- Seals a plastic cable cover to the painted and machined aluminium body of a motor, against dust and splashes.
- Datum: middle of the cover's front edge; X across, Y to the rear.
- Cover's foot: corners at X ±12, Y 0; ±17.5, 3.5; ±17.5, 23.5; ±9.5, 31.5 mm.
- Opening in the body: 17 x 9 mm, corners R2.5, centred at Y 24 mm. It must stay free for a cable's wires.
- Two round feet, 5.2 mm across, at X ±12.5, Y 16.5 mm, hold the cover 1 mm off the body.
- The body has a seam under the cover, at Y 8 mm.
- Two small screws press it down; the cover is thin and must not bow.
- 85 C; 600 a year.

The gap is fixed at 1 mm by the cover's feet, so the seal only has to fill it gently. Solid rubber would need far more force than a thin cover with two small screws can give. Closed-cell EPDM sponge, 1.5 mm thick, is squeezed by a third, follows the seam and stands 85 C.

It is cut from sheet on a steel-rule die, which is cheap enough for 600 a year. The outline is the cover's own, so nothing shows past its edge. The opening matches the body's, which leaves 3 mm of sponge behind it; the cover's wall presses on 2 mm of that. The holes for the feet are 5.4 mm: 0.1 mm of play all round lets the feet drop through and reach metal, and they also hold the gasket in place while the cover goes on.

The part in FreeCAD (millimetres):

```python
"""Block gasket."""

import FreeCAD as App
import Part
from FreeCAD import Vector

GASKET_T = 1.5
FOOT_HOLE = 5.4
BLOCK_PLAN = [(12, 0), (17.5, 3.5), (17.5, 23.5), (9.5, 31.5)]
BLOCK_SCREW = (12.5, 16.5)
BLOCK_WINDOW = (17, 9, 24)
WINDOW_R = 2.5


def both_sides(half):
    return [*half, *[(-x, y) for x, y in reversed(half)]]


points = [Vector(x, y, 0) for x, y in both_sides(BLOCK_PLAN)]
sheet = Part.Face(Part.makePolygon(points + points[:1])).extrude(Vector(0, 0, GASKET_T))

width, height, mid_y = BLOCK_WINDOW
window = Part.makeBox(width, height, GASKET_T, Vector(-width / 2, mid_y - height / 2, 0))
corners = [e for e in window.Edges if abs(e.CenterOfMass.z - GASKET_T / 2) < 1e-6]
window = window.makeFillet(WINDOW_R, corners)

screws = [
    Part.makeCylinder(FOOT_HOLE / 2, GASKET_T, Vector(x, y, 0))
    for x, y in both_sides([BLOCK_SCREW])
]

result = sheet.cut([window, *screws])
Part.show(result)
```
